This wall closes the front of a pallet truck's load frame and spreads the lift cylinder's force to the frame's sides.

Datum: floor, truck's centreline; y across, z up.
- Welded between side plates 665 apart, from z 55 to 871.
- A 4 mm shelf, its top at z 314, is welded to the wall's back and to the ribs' feet.
- Two 10 mm ribs at y ±22 bring in up to 20 kN upward, from a pin 77 in front of the wall. Between z 600 and 740 they pass through the wall.
- Chassis and drive reach through below z 289, with lift arms out to y ±194.
- Two 12 mm links pass at y ±137, z 795, and sweep 36 up and down.
- Battery and sensor leads pass at (-95, 740) and (-60, 560), in grommets for 40 holes.
- Charging socket at (-281, 821) and isolator at (292, 821): 40 mm bodies, four M4 screws on a 54 circle.
- A lid on top takes two M5 screws, 18 behind the front face, at y ±220.
- 200 a year.

The cylinder's 20 kN leaves the ribs as shear, half to each side. In shear the weakest section is beside the ribs' slot, where 428 mm of height remains: 10 kN / (3 x 428) = 8 MPa. But the cylinder's pin lies 78 mm ahead of the wall's middle, so the ribs also tip back. The shelf holds their feet, and their tops pull the flange aft with 20 kN x 78 / 557 = 2.8 kN. With its ends taken as hinged, that bends it by 1.4 kN x 310 = 434 N m. The flange and 45 mm of the wall under it have a modulus of 3030 mm³, which gives 143 MPa; mild steel yields at 235. So 3 mm holds with a factor of 1.6, and the openings can be generous away from the ribs' tops.

It is laser-cut, which makes every opening in the same pass. The top is folded back 63 mm into a flange. This stiffens the upper edge and carries the lid's screws in rivet nuts.

An arch 410 wide rises to z 302, with corners of 40 radius. It clears the chassis by 13 mm and the lift arms by 11. The ribs' slot is 54.5 wide, 0.5 more than the pair, so it stops them from moving outward; a 34 mm spacer between them holds them apart for welding. The link windows are 20 x 80 and leave 4 mm all round. Two 6 mm holes above each grommet take a cable tie.

The part in build123d (millimetres):

```python
"""Front wall."""

from functools import cache
from build123d import *

FORK_W = 150
FORK_Y = 267.5
HALF = FORK_Y + FORK_W / 2  # half the width over the forks
UPPER = Vector(95, 795)
LINK_T = 12
LINK_Y = 137
FRAME_FRONT = 143
FRAME_TOP = 871
FRAME_LOW = 55
SIDE_T = 10
WALL_T = 3
INNER = HALF - SIDE_T
LID_SCREW_X = 125
COVER_SCREW_Y = 220
SHELF_Z, ARCH_Y, WALL_FLANGE_X = 314, 205, 80
SPINE_T = 10
SPINE_Y = 22
SPINE_NOSE = (600, 740)
SOCKET, SOCKET_D, SOCKET_PCD = (-281, 821), 40, 54
ISOLATOR = (292, SOCKET[1])  # in a cut-out like the socket's
FRAME_LEADS = ((-95, 740), (-60, 560))
FRAME_LEADS_D = 40
TIE_D = 6
TIE_PITCH = 20
RIVET_HOLE = {3: 5, 5: 7, 6: 9, 8: 11}  # rivet nuts, for sheet that is too thin to tap
CLEAR = {3: 3.4, 4: 4.5, 5: 5.5, 6: 6.6, 8: 9, 10: 11, 12: 12.5}
SIDES = (-1, 1)
AFT = (-1, 0, 0)


def xy(point):
    return tuple(point)[:2]


def circle_of(d, count, start=0):
    return [xy(Vector(d / 2, 0).rotate(Axis.Z, start + 360 * k / count)) for k in range(count)]


def outline(points, ease=fillet):
    """A closed outline; a third number rounds or chamfers that corner."""
    with BuildSketch() as sketch:
        Polygon(*[p[:2] for p in points], align=None)
        for x, y, size in (p for p in points if len(p) > 2):
            ease(sketch.vertices().sort_by_distance((x, y, 0))[0], size)
    return sketch.sketch


def strip(points, t, r=None):
    """The section of a folded sheet that lies to the left of a path, with the inner bend radius r."""
    r, path = r or t, [Vector(p) for p in points]
    lefts = [(b - a).normalized().rotate(Axis.Z, 90) for a, b in zip(path, path[1:])]
    near, far = [xy(path[0])], [xy(path[0] + lefts[0] * t)]
    for p, m, n in zip(path[1:], lefts, lefts[1:]):
        outside = m.cross(n).Z > 0
        near.append((*xy(p), r + t if outside else r))
        far.append((*xy(p + (m + n) * (t / (1 + m.dot(n)))), r if outside else r + t))
    return outline([*near, xy(path[-1]), xy(path[-1] + lefts[-1] * t), *far[::-1]])


def pad(plane, sketch, depth, mode=Mode.ADD):
    """Extrudes a sketch from a plane."""
    extrude(plane * sketch, depth, dir=plane.z_dir, mode=mode)


def drill(plane, d, depth, *points):
    """Holes that go into the plane from its outside."""
    with Locations(*[plane.location * Pos(*xy(p)) for p in points or [(0, 0)]]):
        Cylinder(d / 2, depth, align=(Align.CENTER, Align.CENTER, Align.MAX), mode=Mode.SUBTRACT)


def level(z):
    return Plane.XY.offset(z)


SOCKET_POINTS = [(y + dy, z + dz) for y, z in (SOCKET, ISOLATOR) for dy, dz in circle_of(SOCKET_PCD, 4)]
LID_POINTS = [(LID_SCREW_X, s * COVER_SCREW_Y) for s in SIDES]


@cache
def make_front_wall():
    low, high = SPINE_NOSE
    with BuildPart() as plate:
        pad(Plane.XZ.offset(-INNER), strip([(FRAME_FRONT, FRAME_LOW), (FRAME_FRONT, FRAME_TOP), (WALL_FLANGE_X, FRAME_TOP)], WALL_T), 2 * INNER)
        with BuildSketch(Plane.YZ.offset(FRAME_FRONT)):
            add(outline([(-ARCH_Y, 0), (ARCH_Y, 0), (ARCH_Y, SHELF_Z - 12, 40), (-ARCH_Y, SHELF_Z - 12, 40)]))  # room for the drive unit
            with Locations((0, (low + high) / 2)):
                Rectangle(2 * SPINE_Y + SPINE_T + 0.5, high - low + 1)
            with Locations(*[(s * LINK_Y, UPPER.Y) for s in SIDES]):
                RectangleRounded(LINK_T + 8, 80, 5)
            with Locations(*FRAME_LEADS):
                Circle(FRAME_LEADS_D / 2)
            with Locations(SOCKET, ISOLATOR):
                Circle(SOCKET_D / 2 + 0.5)
            with Locations(*SOCKET_POINTS):
                Circle(CLEAR[4] / 2)
            with Locations(*[(y + s * TIE_PITCH / 2, z + FRAME_LEADS_D - 8) for y, z in FRAME_LEADS for s in SIDES]):  # for cable ties
                Circle(TIE_D / 2)
        extrude(amount=WALL_T, dir=AFT, mode=Mode.SUBTRACT)
        drill(level(FRAME_TOP), RIVET_HOLE[5], WALL_T, *LID_POINTS)
    return plate.part


result = make_front_wall()
```
